- Closes the service opening of a robot joint, over a circuit board and brake.
- Datum: the crossing of the joint axis (z, up) and the side port's axis (x).
- Housing: 151 mm outside diameter. Its rim lies in a plane through z = 53 mm, sloping 18° and rising toward +x.
- A foam seal on the rim is to be squeezed to 1.35 mm and hidden from view.
- Six posts with M3 threads, on a 132 mm circle. Tops at z = 78.2 mm (±30° from x), 73.2 mm (±90°) and 68.2 mm (±150°).
- M3 button-head screws, 8 mm long, with 0.5 mm sealing washers.
- Keep clear of everything inside up to z = 66 mm, within 60 mm of the axis.
- Knocks, cleaning, IP54. Removed for repairs.
- Needed: 10,000 yearly.

A cover that gets knocked and must stay light suits PC-ABS, and 10,000 a year pays for an injection mould. The general wall is 2 mm, with 2° of draft on the sides so that it leaves the mould.

The top slopes only 5° while the rim slopes 18°. The cap is therefore shallow over the port and deep on the far side, where removing it gives good access. The crown is slightly domed, and its edge is rounded at 11 mm.

Six pockets, open to the side, sink the screw heads out of harm's way. Their floors are 2.4 mm thick and rest on the posts, so the posts and not the foam set the cap's height. That leaves 8 − 2.4 − 0.5 = 5.1 mm of screw in the thread.

A bead stands about 1.3 mm outside the housing. It reaches down past the foam to 0.2 mm above the rim, and so hides and shields the seal.

Above the foam the bead is only 2 mm high, which makes it a flange as thick as the wall. From its outside to the inside of the cap it is solid, about 4 mm on the far side and 5 mm over the port, so with a height of 4 mm it would be too thick for a good moulding: it would show sink marks and cool slowly.

The model, in build123d:

```python
"""Cap large."""

import math
from functools import cache
from build123d import *

RATIO = 101  # flexspline held, circular spline turning
PITCH = {2: 0.4, 2.5: 0.45, 3: 0.5, 4: 0.7, 5: 0.8, 6: 1, 8: 1.25}
CLEAR = {2: 2.4, 3: 3.4, 4: 4.5, 5: 5.5, 8: 8.5}
COLLAR_STEP, SPIGOT_STEP = 1.5, 5  # collar and spigot of a seam, under the outer radius
KEY_D = 3
KEY_LONG = 8
SEAM_GAP = 1.5  # room of the seam ring
GEAR_SCREWS = 12
GEAR_PIN_D = 3
GEAR_PIN_LONG = 10
RETAINER_ROOM = 2.5
SNAP_THICK = 1.2
CAP_WALL, CAP_DRAFT, BEAD_OUT, POCKET_R, POCKET_FLOOR = 2, 2, 1.3, 3.4, 2.4
GASKET_GAP = 1.35
SKIRT_GAP, SKIRT_IN = 0.2, 0.4  # the cap's bead reaches down over the gasket
CAP_WASHER = (3.2, 6, 0.5)  # seals the screw's hole
STAR_THICK = 1.5
PIN_LONG = 15
PIN_HEAD = 2.5
PIN_HOLE_DEEP = 13
STROKE, OVERTRAVEL = 3, 0.5  # the plunger seats on its pole while the pin's head is still so far off its boss
SPRING_FITTED = 17.75
SOLENOID_D, SOLENOID_LONG, SOLENOID_NOSE, SOLENOID_PITCH = 13, 18, 8, 0.75
PLATE_THICK = 3
SPACER = 10
STUD = 8
BOARD_THICK = 1.6
RING_HIGH = 4
READ_GAP = 0.4
HEAD_THICK = 2.5
SET_SCREW = (2.5, 4)
LEADS_ANGLE = 270
PLATE_PIN_D = 2
PLATE_PIN_LONG = 6
HEAT_D = 15
HEAT_PAD = 1.3
TIE_WIDE = 2.5
TIE_HOLE = 3.2


class Sizes:
    def __init__(self, **sizes):
        self.sizes = sizes

    def __getattr__(self, name):
        return self.sizes[name]


ARM_SET = Sizes(name="arm", shaft=25, flat=11.5, bore=20, tube=17, tube_bearing=(17, 23, 4), hub=9, posts=44, ring=39, board=96, wire=3, drop=56,
                clutch=6.8, star_hub=34, spoke=8, washer=32, washer_thick=1, lining=0.8,
                inner_socket=25.5, outer_socket=28.5, phase_socket=37.5, tie=5.2, bus_plug=(8, 10.2, 5.2), phase_plug=(8, 20.5, 8.4), contact=9,
                bearing=(30, 42, 7), seal=(35, 52, 7), circlip=(23.9, 1.2, 3, 4.4, 2, 4.2), encoder_sockets=(19, 32))
WRIST_SET = Sizes(name="wrist", shaft=17, flat=7.8, bore=14, tube=12, tube_bearing=(12, 18, 4), hub=6, posts=29.5, ring=29, board=71, wire=2, drop=39.7,
                  clutch=4.8, star_hub=24, spoke=6, washer=23, washer_thick=0.6, lining=0.5,
                  inner_socket=21, outer_socket=18, phase_socket=28, tie=3.7, bus_plug=(7.7, 6.9, 4.2), phase_plug=(7.7, 9.9, 4.2), contact=7.5,
                  bearing=(20, 32, 7), seal=(22, 35, 7), circlip=(16.2, 1, 2.3, 3.8, 1.7, 3.3), encoder_sockets=(26, 43))


class Module(Sizes):
    """The sizes of one joint module, and the heights along its axis that follow from them."""

    def __init__(j, **sizes):
        j.sizes = sizes
        j.r = j.d / 2
        j.collar_r, j.spigot_r, j.collar = j.r - COLLAR_STEP, j.r - SPIGOT_STEP, j.band - SEAM_GAP
        j.z_joint = -j.out - j.band  # where the next link's port face lies
        j.z_spline = j.z_joint + j.web
        j.z_race = j.z_spline + j.spline_wide
        j.z_hat = j.z_race + j.race_wide
        j.z_gear = j.z_hat + j.hat
        j.z_seat = j.z_gear + j.plate
        j.z_stack = j.z_seat + 2 + j.winding
        j.z_wall = j.z_stack + j.stack + j.winding + 1.5
        j.z_front = j.z_spline - j.front[2]
        j.z_bearing = j.z_wall + RETAINER_ROOM
        j.z_lip = j.z_bearing + j.set.bearing[2]
        j.z_star = j.z_lip + j.star_lift
        j.z_clutch = j.z_star - j.set.lining - j.set.washer_thick  # the shaft's shoulder
        j.z_clip = j.z_star + STAR_THICK + j.set.lining + j.set.washer_thick + 2 * j.disc[3]
        j.z_ring = j.z_star + j.set.clutch
        j.z_plate = j.z_ring + RING_HIGH + READ_GAP + HEAD_THICK
        j.z_deck = j.z_plate + PLATE_THICK
        j.z_output_ring = j.z_deck + HEAD_THICK + READ_GAP
        j.z_board = j.z_deck + SPACER
        j.z_phase = j.z_board + BOARD_THICK + j.set.phase_plug[2] / 2
        j.z_pin = j.z_star - (PIN_HEAD - STAR_THICK) / 2  # under the pin's head, brake on
        j.z_boss = j.z_pin - STROKE - OVERTRAVEL
        j.z_spring = j.z_pin - PIN_LONG + PIN_HOLE_DEEP - SPRING_FITTED
        j.z_tube = j.z_joint - j.set.hub + 1
        j.tube_long = j.z_output_ring + RING_HIGH + 0.5 - j.z_tube
        j.cup_r = j.stator / 2 + 3
        j.cap_angles = [(k + 0.5) * 360 / j.cap_screws for k in range(j.cap_screws)]
        j.gear_angles = [j.cap_angles[0] + k * 360 / GEAR_SCREWS for k in range(GEAR_SCREWS)]
        j.gear_pin_angle = j.gear_angles[7] + 180 / GEAR_SCREWS
        j.output_angles = [(k + 0.5) * 360 / j.output_screws for k in range(j.output_screws)]
        j.seam_angles = [k * 360 / j.seam_screws for k in range(j.seam_screws)]
        j.key_angle = 180 / j.seam_screws
        j.seam_thread = j.seam_screw[1] - 2


LARGE = Module(name="large", d=151, out=84, band=14, port=78, crotch=2,
               rim=53, rim_slant=18, crown=84, crown_slant=5, dome=2.5, edge=11, bead=2, cap_screws=6, pocket=6.5,
               seam_screws=16, seam_screw=(4, 10), web=10, front=(30, 42, 7), cam_seat=32, plate=4, star_lift=18.5, set=ARM_SET,
               gear=32, race=142, race_bore=88, race_wide=24.4, hat=3.6, spline=110, spline_wide=14,
               screw=5, gear_circle=132, gear_screw=40, output_circle=100, output_screw=25,
               disc=(25.4, 38, 0.7, 1), preload=(35, 41.6, 0.5, 2), pin_boss=6.5, output_screws=16, window=27, window_angle=250,
               stator=100, stack=25, winding=6, stator_rim=2.5, gap=75, rotor_bore=62, slots=24, lead=2.6)
MEDIUM = Module(name="medium", d=116, out=64, band=13, port=60, crotch=1.5,
                rim=36.5, rim_slant=22, crown=67, crown_slant=8, dome=2.2, edge=9.5, bead=3.5, cap_screws=4, pocket=6,
                seam_screws=8, seam_screw=(4, 10), web=8.5, front=(25, 37, 7), cam_seat=28, plate=3.5, star_lift=5.5, set=ARM_SET,
                gear=25, race=110, race_bore=67, race_wide=20.7, hat=3.3, spline=85, spline_wide=10,
                screw=4, gear_circle=102, gear_screw=35, output_circle=77, output_screw=20,
                disc=(25.4, 40, 0.6, 0.85), preload=(31, 36.6, 0.5, 2), pin_boss=6, output_screws=16, window=27, window_angle=LEADS_ANGLE,
                stator=80, stack=20, winding=5, stator_rim=2, gap=60, rotor_bore=49, slots=18, lead=2.2)
SMALL = Module(name="small", d=90, out=55, band=11, port=53.85, crotch=5,
               rim=28.5, rim_slant=21.5, crown=52.5, crown_slant=6, dome=1.8, edge=7, bead=3, cap_screws=3, pocket=5,
               seam_screws=8, seam_screw=(3, 8), web=7.5, front=(17, 26, 5), cam_seat=19, plate=3, star_lift=4, set=WRIST_SET,
               gear=17, race=80, race_bore=47, race_wide=17, hat=3, spline=60, spline_wide=6.5,
               screw=3, gear_circle=74, gear_screw=30, output_circle=54, output_screw=16,
               disc=(17.3, 25, 0.35, 0.5), preload=(21.4, 25.6, 0.3, 1.6), pin_boss=5.5, output_screws=20, window=14, window_angle=LEADS_ANGLE,
               stator=50, stack=14, winding=4, stator_rim=1.6, gap=35, rotor_bore=26, slots=18, lead=1.4)
EARTH_WASHER = (4.1, 7.6, 0.9)
CLIP_WIDE = 9
LEAD_D = 12.1
LEAD_HOLE = 15
UPPER_TUBE_D, FOREARM_TUBE_D = 110, 86
TUBE_ENDS = {"Shoulder flare": (LARGE, UPPER_TUBE_D, 21), "Upper arm collar": (MEDIUM, UPPER_TUBE_D, 4),  # module, tube, length of the cone
             "Elbow flare": (MEDIUM, FOREARM_TUBE_D, 16), "Forearm collar": (SMALL, FOREARM_TUBE_D, 3)}
SOCKET_PITCH = 0.5
TOOL_SPACER = 5
TOOL_STUD = 6
UP = (Align.CENTER, Align.CENTER, Align.MIN)
DOWN = (Align.CENTER, Align.CENTER, Align.MAX)


def slope(degrees):
    return math.tan(math.radians(degrees))


def polar(radius, degrees, *z):
    return (radius * math.cos(math.radians(degrees)), radius * math.sin(math.radians(degrees)), *z)


def circle_of(diameter, angles, z):
    return [polar(diameter / 2, a, z) for a in angles]


def rim_plane(j, lift=0):
    return Plane(Pos(0, 0, j.rim) * Rot(0, -j.rim_slant, 0)).offset(lift)


def cap_seats(j, lift=0):
    """Where the heads of the cap's screws bear."""
    drop = j.dome * (j.gear_circle / j.d) ** 2 + j.pocket
    return [(x, y, round(j.crown + x * slope(j.crown_slant) - drop, 1) + lift) for x, y, _ in circle_of(j.gear_circle, j.cap_angles, 0)]


def cap_dome(j, inset):
    """The cap's drafted wall and slanted, crowned top, or the same so far inside."""
    low = j.rim - j.r * slope(j.rim_slant) - 5
    crown = Pos(0, 0, j.crown) * Rot(0, -j.crown_slant, 0)
    with BuildPart() as dome:
        with Locations((0, 0, low)):
            Cone(j.r - inset, j.r - inset - j.r * slope(CAP_DRAFT) * 1.5, j.r * 1.5, rotation=(0, 0, 180), align=UP)
        with BuildSketch(Plane(crown * Rot(90, 0, 0))):
            with BuildLine():
                arc = Bezier((0, -inset), (-0.6 * j.r, -inset), (-1.2 * j.r, -inset - 1.44 * j.dome))
                Polyline(arc @ 1, ((arc @ 1).X, j.d), (0, j.d), arc @ 0)
            make_face()
        revolve(axis=crown.z_axis, mode=Mode.SUBTRACT)
        fillet([edge for edge in dome.edges() if edge.length > j.d and edge.center().Z > j.rim], j.edge - inset)
    return dome.part


def cap_pockets(j, grow, lift):
    """The notches of the screw heads; grown, the bosses behind them."""
    with BuildPart() as pockets:
        for angle, seat in zip(j.cap_angles, cap_seats(j, lift)):
            with BuildSketch(Plane(Pos(seat) * Rot(0, 0, angle) * Pos(8, 0, 0))):
                SlotCenterToCenter(16, 2 * (POCKET_R + grow))
            extrude(amount=14, taper=-3)
    return pockets.part


@cache
def cap_outside(j):
    with BuildPart() as cap:
        with Locations((0, 0, j.rim)):
            Cone(j.r + BEAD_OUT + j.r * slope(1), j.r + BEAD_OUT - j.r * slope(1), j.d)
        split(bisect_by=rim_plane(j, GASKET_GAP + j.bead), keep=Keep.BOTTOM)
        fillet(cap.faces().filter_by(GeomType.PLANE).sort_by(Axis.Z)[-1].edges(), BEAD_OUT)
        add(cap_dome(j, 0))
        add(cap_pockets(j, 0, 0), mode=Mode.SUBTRACT)
    return cap.part


@cache
def cap_inside(j):
    with BuildPart() as room:
        with Locations((0, 0, j.rim)):  # room of the gasket, inside the skirt
            Cylinder(j.r - SKIRT_IN, j.d)
        split(bisect_by=rim_plane(j, GASKET_GAP), keep=Keep.BOTTOM)
        add(cap_dome(j, CAP_WALL))
        add(cap_pockets(j, 1.6, -POCKET_FLOOR), mode=Mode.SUBTRACT)
        with Locations(*cap_seats(j)):
            Cylinder(CLEAR[3] / 2, POCKET_FLOOR, align=DOWN)
    return room.part


@cache
def make_cap(j):
    with BuildPart() as cap:
        add(cap_outside(j))
        split(bisect_by=rim_plane(j, SKIRT_GAP))
        add(cap_inside(j), mode=Mode.SUBTRACT)
    return cap.part


RATINGS = {  # N m at the joint; the gear's mean, repeated and momentary N m; the motor's N m, rpm and A; grams of the gear's five parts and the motor's three
    LARGE: Sizes(rated=281, peak=330, limits=(281, 433, 841), torque=4, rpm=2100, amps=18, gear=(330, 420, 420, 970, 580), motor=(600, 105, 250),
                 disc="disc spring 38 x 25.4 x 0.7, 1.7 free, 400 N as fitted"),
    MEDIUM: Sizes(rated=134, peak=150, limits=(140, 204, 369), torque=1.9, rpm=3100, amps=12.7, gear=(150, 190, 160, 410, 290), motor=(277, 51, 127),
                  disc="disc spring 40 x 25.4 x 0.6, 1.47 free, 185 N as fitted"),
    SMALL: Sizes(rated=28, peak=54, limits=(39, 54, 110), torque=0.42, rpm=3100, amps=3.2, gear=(68, 63, 46, 205, 135), motor=(90, 15, 40),
                 disc="disc spring 25 x 17.3 x 0.35, 0.85 free, 60 N as fitted"),
}
GREY, BLUE, SATIN = "#77787a paint", "#86aedb plastic", "aluminium"
PIECES = {}


def made(piece, material, finish, **more):
    PIECES[piece] = {"folder": piece.lower().replace(" ", "_"), "material": material, "finish": finish, **more}


def bought(piece, name, material, finish, grams, **more):
    PIECES[piece] = {"bought": name, "material": material, "finish": finish, "grams": grams, **more}


def thread(male, d, start, end, pitch=None):
    return {"male": male, "d": d, "pitch": pitch or PITCH[d], "from": list(start), "to": list(end)}


def ball_bearing(piece, kind, sizes, form="sealed"):
    bore, outside, wide = sizes
    for ring, share in (("inner", 1.5), ("outer", 3)):
        bought(f"{piece} {ring} ring {kind}", f"thin section ball bearing {bore} x {outside} x {wide}, radial, {form}", "bearing steel", "bright steel",
               round(share * (outside**2 - bore**2) * wide / 1000))


for j, rating in RATINGS.items():
    for piece, material, finish in (("Housing", "aluminium A380", GREY), ("Cap", "PC-ABS", BLUE), ("Cap gasket", "foam", "black rubber"),
                                    ("Seam band", "rubber EPDM", "black rubber"), ("Seam ring", "acetal (POM)", "white plastic"),
                                    ("Output flange", "steel C45", "blackened steel"), ("Gear plate", "steel C45", "blackened steel"),
                                    ("Motor shaft", "alloy steel 42CrMo4", "bright steel"), ("Rotor hub", "aluminium 7075-T6", "aluminium"),
                                    ("Cable tube", "stainless steel 304", "stainless steel")):
        made(f"{piece} {j.name}", material, finish)
    gear = (f"strain wave reducer, {'standard' if j is SMALL else 'high-torque'} hat type {j.gear} with crossed roller bearing {j.race} x {j.race_bore}, {RATIO} to 1, "
            + "{} N m mean, {} repeated, {} momentary".format(*rating.limits))
    for piece, grams in zip(("Flexspline", "Circular spline", "Wave generator", "Output bearing outer ring", "Output bearing inner ring"), rating.gear):
        bought(f"{piece} {j.name}", gear, "bearing steel" if "bearing" in piece else "alloy steel", "grey steel" if "spline" in piece else "bright steel", grams)
    PIECES[f"Output bearing inner ring {j.name}"]["threads"] = [thread(False, j.screw, (x, y, z), (x, y, z + j.screw + 4))
                                                                for x, y, z in circle_of(j.output_circle, j.output_angles, j.z_race)]
    motor = f"frameless torque motor {j.stator} x {j.stack}, bore {j.rotor_bore}, {rating.torque} N m, {rating.rpm} rpm at 48 V, {rating.amps} A"
    for (piece, material, finish), grams in zip((("Stator", "laminated silicon steel", "steel"), ("End winding", "copper, potted", "copper"),
                                                 ("Rotor", "steel ring with neodymium magnets", "nickel")), rating.motor):
        bought(f"{piece} {j.name}", motor, material, finish, grams)
    ball_bearing("Front bearing", j.name, j.front)
    bought(f"Preload washer {j.name}", "wave spring washer {} x {} x {}".format(*j.preload), "spring steel", "bright steel",
           round((j.preload[1] ** 2 - j.preload[0] ** 2) * j.preload[2] / 162, 1), flexible=True)
    bought(f"Disc spring {j.name}", rating.disc, "spring steel", "blackened steel", round((j.disc[1] ** 2 - j.disc[0] ** 2) * j.disc[2] / 162, 1))
    PIECES[f"Gear screw {j.name}"] = {"bought": f"ISO4762 M{j.screw}x{j.gear_screw}"}
    PIECES[f"Output screw {j.name}"] = {"bought": f"ISO4762 M{j.screw}x{j.output_screw}"}
SOLENOID = f"tubular push solenoid 12 V, 3 W, {SOLENOID_D} x {SOLENOID_LONG}, stroke {STROKE}; starts with 0.2 N, or 3 N on a 48 V pulse; holds 6 N on its flat pole at 0.25 A"
for s in (ARM_SET, WRIST_SET):
    made(f"Brake star {s.name}", "steel C45", "blackened steel")
    made(f"Encoder plate {s.name}", "aluminium 5052-H32", "aluminium")
    made(f"Drive board {s.name}", "FR4", "green")
    made(f"Clutch washer {s.name}", "spring steel", "bright steel")
    ball_bearing("Rear bearing", s.name, s.bearing)
    ball_bearing("Tube bearing", s.name, s.tube_bearing, "flanged, shielded")
    bought(f"Shaft seal {s.name}", "rotary shaft seal {} x {} x {}, type A, nbr".format(*s.seal), "rubber NBR", "black rubber", round(s.seal[0] / 3))
    for piece, kind, d in (("Bore snap ring", "bore", s.bearing[1]), ("Shaft snap ring", "shaft", s.bearing[0])):
        bought(f"{piece} {s.name}", f"{kind} circlip without lugs, flat wire, {d} x {SNAP_THICK}", "spring steel", "blackened steel", round(d / 18, 1), flexible=True)
    bought(f"Circlip {s.name}", f"shaft circlip DIN 471 {s.shaft} x {s.circlip[1]}", "spring steel", "blackened steel", round(s.shaft**2 / 330, 1), flexible=True)
    bought(f"Cable grommet {s.name}", f"slit push-in nylon cable grommet for a {s.tube - 2} mm hole", "PA6", "black plastic", 0.3)
    bought(f"Cable tie {s.name}", f"nylon cable tie {TIE_WIDE} wide, with a ribbed push-in foot for a {TIE_HOLE} mm hole", "PA6", "white plastic", 0.2)
    bought(f"Friction ring {s.name}", f"dry clutch friction facing {s.washer} x {s.shaft} x {s.lining}, friction 0.3 to 0.45 on steel", "resin-bonded aramid", "#5a4632 plastic",
           round((s.washer**2 - s.shaft**2) * s.lining / 900, 2))
    bought(f"Solenoid plunger {s.name}", SOLENOID, "steel", "bright steel", 2)
    for reader, kind, bore in (("Motor", "17 bit", s.shaft), ("Output", "absolute 20 bit", s.tube)):
        encoder = f"magnetic encoder ring and reader {s.ring}, {kind}, 3.3 V"
        bought(f"{reader} encoder ring {s.name}", encoder, "stainless steel 430", "blackened steel", round(s.ring / 2),
               threads=[thread(False, SET_SCREW[0], (s.ring / 2, 0, RING_HIGH / 2), (bore / 2, 0, RING_HIGH / 2))])
        bought(f"{reader} encoder head {s.name}", encoder, "FR4", "#1d3f78 plastic", 2)
made("Housing long", "aluminium A380", GREY)
made("Elbow", "aluminium A356", GREY)
for piece in ("Upper tube", "Forearm tube", *TUBE_ENDS, "Tool housing", "Tool flange"):
    made(piece, "aluminium 6061-T6", SATIN)
made("Foot", "aluminium A380", SATIN)
made("Sensor flexure", "aluminium 7075-T6", "aluminium")
made("Tool board", "FR4", "green")
made("Brake pin", "steel C45", "bright steel")
made("Heat stud", "aluminium 6061-T6", "aluminium")
made("Brake spring", "spring steel", "bright steel")
bought("Brake solenoid", SOLENOID, "steel and copper", "zinc steel", 14, threads=[thread(True, SOLENOID_NOSE, (0, 0, 0), (0, 0, -PLATE_THICK), SOLENOID_PITCH)])
for piece, high, stud in (("Board spacer", SPACER, STUD), ("Tool board spacer", TOOL_SPACER, TOOL_STUD)):
    bought(piece, f"brass board spacer M3 x {high}, hexagonal, with {stud} mm of stud", "brass", "brass", round(high / 5),
           threads=[thread(True, 3, (0, 0, 0), (0, 0, -stud)), thread(False, 3, (0, 0, high), (0, 0, max(high - 6, 0.8)))])
bought("Strain gauge", "silicon strain gauge, full bridge, 1000 ohm, gauge factor 130", "polyimide", "#c8781e plastic", 0.003)
bought("Gap pad", f"self-adhesive thermal gap pad {HEAT_D} x {HEAT_PAD}, 5 W/mK, insulating", "silicone", "grey rubber", 0.4)
bought("Tool connector", "circular connector M8 A, 8 pins, panel, front mount, 30 V, 1.5 A", "brass", "nickel", 5, threads=[thread(True, 8, (0, 0, 0), (0, 0, -7), SOCKET_PITCH)])
for piece in ("Inline plug", "Inline socket"):
    bought(piece, "inline circular connector M23, plug and socket, 48 V, 30 A, with data pair", "brass", "nickel", 95)
bought("Lead bush", f"rubber strain relief grommet for a {LEAD_HOLE} mm hole, {LEAD_D} mm cable", "rubber CR", "black rubber", 2)
bought("Earth terminal", "ring terminal M4, bare, 2.5 mm2", "copper", "tin", 1)
for piece, name in (("Seam screw M4", "ISO10642 M4x10"), ("Seam screw M3", "ISO10642 M3x8"), ("Board screw", "ISO7380 M3x6"), ("Tool board screw", "ISO7380 M3x5"),
                    ("Head screw", "ISO4762 M2x5"), ("Flexure screw", "ISO4762 M3x12"), ("Flange screw", "ISO4762 M4x12"), ("Earth screw", "ISO4762 M4x8"),
                    ("Clip screw", "ISO4762 M4x8"), ("Tool seal", "ORING 38x1.5"),
                    ("Flange dowel", "ISO2338 4x12"), ("Seam pin", f"ISO2338 {KEY_D}x{KEY_LONG}"), ("Gear pin", f"ISO2338 {GEAR_PIN_D}x{GEAR_PIN_LONG}"),
                    ("Plate pin", f"ISO2338 {PLATE_PIN_D}x{PLATE_PIN_LONG}"), ("Ring screw", "ISO4026 M{}x{}".format(*SET_SCREW))):
    PIECES[piece] = {"bought": name}
bought("Cap washer", "nylon washer DIN 433, {} x {} x {}".format(*CAP_WASHER), "PA6", "white plastic", 0.012)
bought("Earth washer", "spring lock washer M4, DIN 127 B, {} x {} x {}".format(*EARTH_WASHER), "spring steel", "zinc steel", 0.2)
bought("Lead clip", f"P-clip 12 mm, band {CLIP_WIDE} wide, rubber-lined steel, M4", "steel", "zinc steel", 4)
for piece, kind, grams in (("Bus plug arm", "XT30, 2 way, 15 A, 30 A for a minute", 1), ("Bus plug wrist", "Micro-Fit, 2 way, 8.5 A", 0.3),
                           ("Phase plug arm", "3 way, 3.5 mm round contacts, 30 A, 60 A for a minute", 3), ("Phase plug wrist", "Micro-Fit, 3 way, 8.5 A", 0.5),
                           ("Data plug", "JST GH, latching, 2 way", 0.05), ("Gauge plug", "JST SH, 6 way", 0.05)):
    bought(piece, f"keyed cable plug, {kind}", "PA6", "black plastic", grams)
PIECES["Cap screw"] = {"bought": "ISO7380 M3x8", "finish": "stainless steel"}

result = make_cap(LARGE)
```
